This gear makes the last reduction but one in a mini servo and drives the output wheel. Of the gears that run on pins, it is loaded hardest.

It runs on a fixed 1.4 mm pin and rests on the gear below at z = 0, our datum (mm, z up). The ceiling is at 4.65; leave 0.1 of end play.
- Driven at 35:9 by a 9-tooth pinion, module 0.25, shifted +0.5, 5.5 away, teeth from -0.15 to 4.4.
- Drives at 32:10 a 32-tooth wheel, module 0.3, shifted -0.5, 6.3 away on the opposite side, from 0.2 to 2.8.
- The output shaft rises from that wheel, 3.2 across up to 4.5, then a 5.6 collar.

It is lowered onto the pin together with the output wheel, in mesh. At stall it passes 0.203 N·m to that wheel; it runs at up to 465 rpm, greased. Quantity: 10,000 a year.

Space decides which way up it goes. The output wheel fills the lower part of the room, so the pinion points down beside it and the wheel passes over its top.

That wheel has 35 teeth, module 0.25, and is 9.0 mm across and 1.3 mm wide. It runs 0.2 mm above the output wheel, 0.2 mm from the shaft and 0.2 mm under the collar.

The pinion pushes with 203 / 1.5 = 135 N. It has ten teeth at module 0.3, shifted outward by half a module, and a rim of 0.57 mm round the bore. Its teeth are 2.85 mm long, so they cover the output wheel's whole face.

This load asks for hard steel: 16MnCr5, metal injection moulded in one piece, its bore reamed before case-hardening.

The pinion's end meets the pin first, so the bore's chamfer is there. A plain boss below and a hub above take the thrust.

The part in build123d (millimetres):

```python
"""Third gear, drawn upside down: its pinion points up, and z = 0 is the wheel's face that the pinion stands on, at 3.0 in the brief."""

import math
from build123d import *

MESH_3 = (0.25, 9, 35, 0.5)                      # pinion 2 to wheel 3
MESH_4 = (0.3, 10, 32, 0.5)                      # pinion 3 to the output gear
TIP_TRIM = 0.2                                   # in modules, off the pinions' tips, which leaves them lands over 0.4 modules
BACKLASH = 0.015                                 # off each tooth
ROOT_CLEARANCE = 0.25                            # in modules; the root is rounded within it


def pinion_of(mesh):
    return dict(module=mesh[0], teeth=mesh[1], shift=mesh[3], trim=TIP_TRIM)


def wheel_of(mesh):
    return dict(module=mesh[0], teeth=mesh[2], shift=-mesh[3])


def tip_d(module, teeth, shift, trim=0):
    return module * (teeth + 2 + 2 * shift - 2 * trim)


def root_d(module, teeth, shift):
    return module * (teeth - 2 - 2 * ROOT_CLEARANCE + 2 * shift)


MIDDLE_PIN_D = 1.4
PIN_PLAY = 0.015                                 # in the gears' bores: reamed before hardening, where a gear maker laps them after
BORE_LEAD = 0.1                                  # chamfer at the end of a bore that meets the pin first
HUB_D, THRUST_H = 2.6, 0.15                      # a gear thrusts on its hub and on a plain boss beyond its pinion, never on teeth
CUP_D, CUP_BORE, CUP_DRAFT = 5.6, 4, 0.1         # for a gear whose wheel hangs on a cup; unused here, where drop is 0
GEAR_3 = dict(wheel=wheel_of(MESH_3), pinion=pinion_of(MESH_4), face=1.3, web=1.3, hub=0.25, drop=0, phase=0.5, length=2.85, boss=2, pin=MIDDLE_PIN_D)
UP = (Align.CENTER, Align.CENTER, Align.MIN)
DOWN = (Align.CENTER, Align.CENTER, Align.MAX)


def level(z):
    return Plane.XY.offset(z)


def polar(radius, angle):
    return radius * math.cos(angle), radius * math.sin(angle)


def toothed(module, teeth, shift, trim=0, pressure_angle=20, outside=None, backlash=BACKLASH, phase=0):
    """Outline of an involute gear with a tooth on +X; outside: a blank smaller than the full tips."""
    pressure = math.radians(pressure_angle)
    base = module * teeth / 2 * math.cos(pressure)
    root, tip = root_d(module, teeth, shift) / 2, (outside or tip_d(module, teeth, shift, trim)) / 2
    thickness = module * (math.pi / 2 + 2 * shift * math.tan(pressure)) - backlash

    def half_tooth(radius):
        angle = math.acos(min(base / radius, 1))
        return thickness / (module * teeth) + math.tan(pressure) - pressure - math.tan(angle) + angle

    foot = root + ROOT_CLEARANCE * module
    flank = [foot + (tip - foot) * k / 4 for k in range(5)]
    with BuildSketch() as outline:
        with BuildLine():
            for tooth in range(teeth):
                at, pitch = 2 * math.pi * (tooth + phase) / teeth, 2 * math.pi / teeth
                rising = [polar(r, at - half_tooth(r)) for r in flank]
                falling = [polar(r, at + half_tooth(r)) for r in reversed(flank)]
                Spline(*rising)
                ThreePointArc(rising[-1], polar(tip, at), falling[0])
                Spline(*falling)
                ThreePointArc(falling[-1], polar(root, at + pitch / 2), polar(foot, at + pitch - half_tooth(foot)))
        make_face()
    return outline.sketch


def rim(part, z, diameter):
    """The round edges of that diameter at that height."""
    return [e for e in part.edges().filter_by(GeomType.CIRCLE) if abs(e.arc_center.Z - z) < 1e-4 and abs(2 * e.radius - diameter) < 1e-4]


gear = GEAR_3
pinion_first = True

# Moulded as one, where a gear maker with finer hobs presses a pinion into its wheel
bore, web, back = gear["pin"] + PIN_PLAY, gear["web"], gear["drop"] + gear["face"]
with BuildPart() as part:
    with BuildSketch(level(-back)):
        add(toothed(**gear["wheel"]))
    extrude(amount=gear["face"])
    if gear["drop"]:
        Cone(CUP_D / 2 + CUP_DRAFT, CUP_D / 2, gear["drop"], align=DOWN)
        with Locations((0, 0, -web)):
            Cone(CUP_BORE / 2 + CUP_DRAFT, CUP_BORE / 2, back - web, align=DOWN, mode=Mode.SUBTRACT)
    extrude(toothed(**gear["pinion"], phase=gear["phase"]), amount=gear["length"], dir=(0, 0, 1))
    Cylinder(gear["boss"] / 2, gear["length"] + THRUST_H, align=UP)
    Cylinder(HUB_D / 2, web + gear["hub"], align=DOWN)
    Hole(bore / 2)
    chamfer(rim(part, gear["length"] + THRUST_H if pinion_first else -web - gear["hub"], bore), BORE_LEAD)

result = part.part
```
